This is the turning half of a friction joint that holds a robot's arm wherever it is set by hand. Measured down from the face that carries the next link: a friction ring, 31 to 39 mm across, lies at 8 mm; the fixed body has a 15 mm bore from 9 to 50.5 mm; below that, a 26 mm pocket holds a 3 mm washer with a hole 12 mm across flats, a spring and an M10 lock nut, with room down to 69.5 mm. The link has a 22 mm pilot bore, at least 4.5 mm deep, and four M4 screws on 17 × 32 mm. A 5 mm stop pin at 12 mm radius, on the centre line along which those screws are 17 mm apart, reaches into the body's face. The body's own M4 cap screws, on a 33 mm square, must stay within reach. The spring pulls with up to 12 kN and the arm bends the joint with 54 N m. Four are needed.

Spring pull and bending meet in the shaft just under the flange. At 14.95 mm across it sees 54 N m / 328 mm³ = 165 MPa and 12 kN / 176 mm² = 68 MPa, together 233 MPa. 42CrMo4 carries that with ample margin.

Shaft and flange are turned in one piece. The flange is 45 mm across and 8 mm thick, so it covers the friction ring and gives the four M4 threads their full depth. A 21.96 mm pilot centres the link.

Two milled flats, 12 mm apart, take the washer, so the nut never feels the joint turn. The M10 thread runs to 68.5 mm. The stop pin is pressed into the flange, and the pilot is notched beside it. Four scallops in the rim let the body's screws and their key past, so the joint can be set on the bench and then mounted whole.

The model, in FreeCAD:

```python
"""Arm spindle. z runs up toward the next link, whose face lies at z = 55.5; z = 0 is the fixed body's mounting face."""

import FreeCAD as App
import Part
from FreeCAD import Vector

HEAD_D = 7
LEAD_IN = 0.4
RUNNING = 0.05
UNDERSIZE = 0.02
SHAFT = 15
SCREWS = 33
FACE = 55.5
CELL = 45
CELL_SCREW = 4
CELL_SCREWS = (17, 32)
PILOT = (22, 4)
SPINDLE_T = 8
STOP_R = 12
SWIVEL_THREAD = 10
SWIVEL_SINK = 5
SWIVEL_TIP = -13
SWIVEL_STOP = 5
WASHER_T = 3
WASHER_FLATS = 12


def grid(dx, dy, z=0):
    return [Vector(i * dx / 2, j * dy / 2, z) for i in (-1, 1) for j in (-1, 1)]


def turned(profile):
    """Revolves a profile of corners (radius, z) about z."""
    points = [Vector(r, 0, z) for r, z in profile]
    face = Part.Face(Part.makePolygon(points + points[:1]))
    return face.revolve(Vector(0, 0, 0), Vector(0, 0, 1), 360)


def pin_hole(place, d, depth):
    """For a dowel that is pressed in: cut with an undersize reamer."""
    return Part.makeCylinder((d - UNDERSIZE) / 2, depth, place - Vector(0, 0, depth))


def spindle_shaft(d, shoulder, floor, tip):
    """A spindle from its threaded tip up to the flange. Flats take the keyed washer, which lies on the pocket's floor; the disc springs lie on the thread's run-out."""
    r, m, end = (d - RUNNING) / 2, SWIVEL_THREAD / 2, floor - WASHER_T + 0.5
    shaft = turned([(0, tip), (m - 1, tip), (m, tip + 1), (m, end), (r - LEAD_IN, end), (r, end + LEAD_IN), (r, shoulder), (0, shoulder)])
    flat = WASHER_FLATS / 2
    flats = [Part.makeBox(d - flat, 2 * d, floor + 1 - end, Vector(x, -d, end)) for x in (-d, flat)]
    return shaft.cut(flats)


pilot, top = (PILOT[0] - 0.04) / 2, FACE + PILOT[1]
shoulder = FACE - SPINDLE_T

shaft = spindle_shaft(SHAFT, shoulder, SWIVEL_SINK, SWIVEL_TIP)
flange = turned([(0, shoulder), (CELL / 2, shoulder), (CELL / 2, FACE), (pilot, FACE), (pilot, top - LEAD_IN), (pilot - LEAD_IN, top), (0, top)])
body = shaft.fuse(flange).removeSplitter()

cutters = [Part.makeCylinder(CELL_SCREW / 2, SPINDLE_T, p) for p in grid(*CELL_SCREWS, shoulder)]
cutters.append(Part.makeCylinder((SWIVEL_STOP + 2) / 2, PILOT[1], Vector(STOP_R, 0, FACE)))
cutters.append(pin_hole(Vector(STOP_R, 0, FACE), SWIVEL_STOP, SPINDLE_T))
for p in grid(SCREWS, SCREWS, shoulder):  # scallops let the mounting screws by
    cutters.append(Part.makeCylinder((HEAD_D + 1.4) / 2, SPINDLE_T, p))
for cutter in cutters:
    body = body.cut(cutter)

result = body.removeSplitter()
Part.show(result)
```
